A bronze worm-wheel rim has to be carried on the spindle of a rotary table. Distances along the axis are from the rim's middle plane.

- Spindle: ground seat 204.96 mm js6, with a parallel key 50 × 28 × 80 sunk 17 mm into it.
- A shim in front and a spacer behind clamp the hub between faces at +45 and −45.
- Rim: 50 wide. Its bore is 350 from −5 to +25 and 408 from −25 to −5. It has twelve M12 threads on a 380 circle, first at 15 degrees, screwed from the rear.
- Torque 1450 N m lasting and 2900 N m peak, both ways, in gear oil.
- The rim must run true, as its play is set in arc seconds.
- Hub and rim go in from the rear through a 470 mm hole. They weigh about 55 kg and must come off again.
- 12 a year.

Steel does the carrying here, so that only the teeth need bronze. The hub is turned from a rolled C45 ring. It is 90 mm long to fill the space between shim and spacer, and 270 mm across the body.

The web seats the rim at 350.09 mm, so the warmed rim shrinks on and is centred for good. Bore and rim seat are ground in one holding for the same reason. The bore, ground to 205 H6, slides on with 0.03 to 0.08 mm of play, so the rim can still sit 0.04 mm off centre, and the play of the teeth is set where they mesh tightest. Behind the seat, a flange 20 mm thick takes the M12 screws. At about 40 kN each they hold 12 × 40 × 0.12 × 0.19 = 11 kN m by friction, well over the peak. Beside the flange the rim seat has an undercut, 3 mm wide and 0.5 mm deep, as run-out for the grinding wheel. Without it, the rounded corner left at the flange would hold the rim's sharp edge off it. The undercut's own corner radii are 0.4 mm at most, and so stay 0.1 mm below the seat.

The key sees 2900 / 0.1025 = 28 kN. On the 30 mm between its round ends, 11 mm high, that is 86 MPa, which C45 carries. Three M16 threads through the web hold a lifting arm and later a puller. The front of the bore opens in a 3 mm cone, so a hanging 55 kg wheel finds its seat.

CAD program (CadQuery, mm):

```python
"""Wheel hub."""

import cadquery as cq

WHEEL_SEAT, HUB_D, HUB_L = 205, 270, 90
HUB_MOUTH = 3
HUB_THREADS, HUB_WEB_TOP = (310, 3, 90), 10  # M16, for lifting and pulling the wheel
WHEEL_KEY = (50, 28, 80, 17)  # DIN 6885: width, height, length, depth in the shaft
TIGHT = 0.015
WHEEL_W = 50
RIM_BORE, RIM_REBATE, WEB_T, RIM_BOLTS = 350, 408, 20, (380, 12, 15)
CLEAR = {3: 3.6, 5: 5.5, 6: 6.6, 8: 9, 10: 11, 12: 13, 16: 17.5, 20: 22}


def drill(circle, d, depth):
    """Holes on a (diameter, count, first angle) circle, up from the underside of the web."""
    pitch_d, count, first = circle
    return (
        cq.Workplane("XY", origin=(0, 0, -WHEEL_W / 2))
        .polarArray(pitch_d / 2, first, 360, count)
        .circle(d / 2)
        .extrude(depth)
    )


RIM_FIT = RIM_BORE + 6 * TIGHT
UNDERCUT_W, UNDERCUT_DEEP = 3, 0.5  # run-out for the grinding wheel beside the flange; corner radii 0.4 at most
HUB_KEYWAY = WHEEL_SEAT / 2 + 11.4  # DIN 6885
HUB_SECTION = [
    (WHEEL_SEAT, -HUB_L / 2),
    (HUB_D, -HUB_L / 2),
    (HUB_D, -WHEEL_W / 2),
    (RIM_REBATE - 1, -WHEEL_W / 2),
    (RIM_REBATE - 1, WEB_T - WHEEL_W / 2),
    (RIM_FIT - 2 * UNDERCUT_DEEP, WEB_T - WHEEL_W / 2),
    (RIM_FIT - 2 * UNDERCUT_DEEP, WEB_T - WHEEL_W / 2 + UNDERCUT_W),
    (RIM_FIT, WEB_T - WHEEL_W / 2 + UNDERCUT_W),
    (RIM_FIT, HUB_WEB_TOP - 1),
    (RIM_FIT - 2, HUB_WEB_TOP),
    (HUB_D, HUB_WEB_TOP),
    (HUB_D, HUB_L / 2),
    (WHEEL_SEAT + HUB_MOUTH, HUB_L / 2),
    (WHEEL_SEAT, HUB_L / 2 - HUB_MOUTH),
]

hub = (
    cq.Workplane("XZ")
    .polyline([(d / 2, z) for d, z in HUB_SECTION])
    .close()
    .revolve(360, (0, 0), (0, 1))
)
keyway = cq.Workplane("XY").box(WHEEL_KEY[0], HUB_KEYWAY, HUB_L, centered=(True, False, True))

result = (
    hub.cut(keyway)
    .cut(drill(RIM_BOLTS, CLEAR[12], WEB_T))
    .cut(drill(HUB_THREADS, 16, WHEEL_W / 2 + HUB_WEB_TOP))
)
```
